Please design the shaft of a stepper motor that holds 3 N m. Stations are from the mounting face, positive toward the coupling.

- Coupling: 8 mm, +0/-0.01, out to +21, with a flat 7.45 mm across, 18 mm long. It pulls sideways with 75 N at +20.
- Ball bearings, bore 10 mm, from -1 to -9 and from -102.9 to -110.9. Inner rings are 15.1 mm outside; shields and outer parts begin at 15.7 mm.
- Rotor cores and ring magnets, magnetised lengthwise, from -14 to -100. The cores' bore is 14 mm, with a key tooth 2.96 mm wide that reaches to 5.8 mm from the axis. They slide on from the rear and are bonded. The rotor is then ground on the shaft to run true within 0.01 mm.
- Encoder hub, bore 6 mm, from -121 to -129, adjustable 1 mm either way, with an M3 set screw at -126.2.

Dry air, up to 100 °C. 30,000 a year.

A steel shaft that carries flux would short the magnets it runs through, so this one is stainless 303, which is non-magnetic and turns well. Core seat, journals and both ends are ground in one holding between 60 degree centres, and the same centres serve for grinding the rotor.

The diameters fall from a 15.6 mm collar toward the rear, so cores, rear bearing and hub all go on from there: 13.97 mm for the cores, 10.005 mm for the bearing, 5.99 mm for the hub. Beside the front bearing 1 mm is turned down to 14 mm, which touches the inner ring only.

The 8 mm end is stressed most. At the mounting face, 75 N × 20 mm gives 30 MPa in bending and 3 N m gives 30 MPa in shear, which the flat raises to about 38 MPa. Both are well within the steel.

The keyway is 3 mm wide with its floor 5.6 mm from the axis, 0.2 mm below the key. It lies on the same side as both flats.

The part in CadQuery (millimetres):

```python
"""Shaft."""

import math
import cadquery as cq

FRONT_CAP_L = 11
REAR_CAP_L = 12
STACK_L = 92
STACK_FRONT = -FRONT_CAP_L
STACK_REAR = STACK_FRONT - STACK_L
CAP_BACK = STACK_REAR - REAR_CAP_L
BEARING_W = 8
STACKS = 3
CORE_L = 12
MAGNET_T = 3
SPACER_L = 2.5
ROTOR_STACK_L = 2 * CORE_L + MAGNET_T
ROTOR_L = STACKS * ROTOR_STACK_L + (STACKS - 1) * SPACER_L
ROTOR_FRONT = STACK_FRONT - (STACK_L - ROTOR_L) / 2
FRONT_BEARING = -1  # stations of the bearings' front faces
PILE_ROOM = 2.9  # bare shaft between the last core and the rear bearing, which sits on its own shoulder
REAR_BEARING = ROTOR_FRONT - ROTOR_L - PILE_ROOM
SHAFT_D, SHAFT_OUT = 8, 21
SHAFT_FLAT, SHAFT_FLAT_L = 7.45, 18
JOURNAL_D = 10.005
SHOULDER_D, SHOULDER_L = 14, 1  # meets only the bearing's inner ring
COLLAR_D = 15.6
CORE_SEAT_D = 13.97  # ground; cores, magnets and spacers slide on, and are bonded
KEYWAY_W, KEYWAY_FLOOR = 3, 5.6
NECK_D = 9.6
TAIL_D, TAIL_FLAT, TAIL_FLAT_L = 5.99, 5.5, 6
HUB_AT = CAP_BACK - 6
HUB_L = 8
HUB_SETTING = 1  # the hub finds its place on the shaft within so much, either way
SHAFT_END = HUB_AT - HUB_L
RELIEF_W, RELIEF = 1.3, 0.5  # run-outs for the grinding wheel
CENTRE_D = 2.6


def ring(outer, bore, length):
    return cq.Workplane("XY").circle(outer / 2).circle(bore / 2).extrude(length)


def shaft_steps():
    """Diameter, front and rear station of each length of the shaft."""
    shoulder = FRONT_BEARING - BEARING_W
    neck, tail = REAR_BEARING - BEARING_W - 0.5, HUB_AT + HUB_SETTING
    return [(SHAFT_D, SHAFT_OUT, 0), (JOURNAL_D, 0, shoulder), (SHOULDER_D, shoulder, shoulder - SHOULDER_L), (COLLAR_D, shoulder - SHOULDER_L, ROTOR_FRONT),
            (CORE_SEAT_D, ROTOR_FRONT, REAR_BEARING), (JOURNAL_D, REAR_BEARING, neck), (NECK_D, neck, tail), (TAIL_D, tail, SHAFT_END)]


profile = [(0, SHAFT_OUT)]
for d, front, rear in shaft_steps():
    profile += [(d / 2, front), (d / 2, rear)]
profile.append((0, SHAFT_END))
ends = [(SHAFT_D, SHAFT_OUT), (JOURNAL_D, 0), (CORE_SEAT_D, REAR_BEARING), (NECK_D, HUB_AT + HUB_SETTING), (TAIL_D, SHAFT_END)]
shaft = (
    cq.Workplane("XZ")
    .polyline(profile)
    .close()
    .revolve(360, (0, 0), (0, 1))
    .edges("%CIRCLE")
    .filter(lambda e: any(abs(2 * e.radius() - d) + abs(e.Center().z - z) < 1e-3 for d, z in ends))
    .chamfer(0.3)
)

for z in (FRONT_BEARING - BEARING_W, REAR_BEARING - RELIEF_W):
    shaft = shaft.cut(ring(COLLAR_D, JOURNAL_D - RELIEF, RELIEF_W).translate((0, 0, z)))
shaft = shaft.cut(ring(COLLAR_D, CORE_SEAT_D - RELIEF, RELIEF_W).translate((0, 0, ROTOR_FRONT - RELIEF_W)))

# keyway: open at the rear shoulder, its round end in the collar
keyway = (
    cq.Workplane("XZ", origin=(0, KEYWAY_FLOOR, (ROTOR_FRONT + REAR_BEARING) / 2))
    .slot2D(ROTOR_FRONT - REAR_BEARING + KEYWAY_W, KEYWAY_W, 90)
    .extrude(-COLLAR_D / 2)
)
shaft = shaft.cut(keyway)

for z, inward in ((SHAFT_OUT, -1), (SHAFT_END, 1)):  # 60 degree centres
    centre = cq.Solid.makeCone(CENTRE_D / 2, 0, CENTRE_D / 2 / math.tan(math.radians(30)), cq.Vector(0, 0, z), cq.Vector(0, 0, inward))
    shaft = shaft.cut(cq.Workplane(obj=centre))

shaft_flat = (
    cq.Workplane("XY", origin=(0, SHAFT_FLAT - SHAFT_D / 2, SHAFT_OUT))
    .box(SHAFT_D, SHAFT_D, 2 * SHAFT_FLAT_L, centered=(True, False, True))
)
tail_flat = (
    cq.Workplane("XY", origin=(0, TAIL_FLAT - TAIL_D / 2, SHAFT_END))
    .box(TAIL_D, TAIL_D, 2 * TAIL_FLAT_L, centered=(True, False, True))
)
result = shaft.cut(shaft_flat).cut(tail_flat)
```
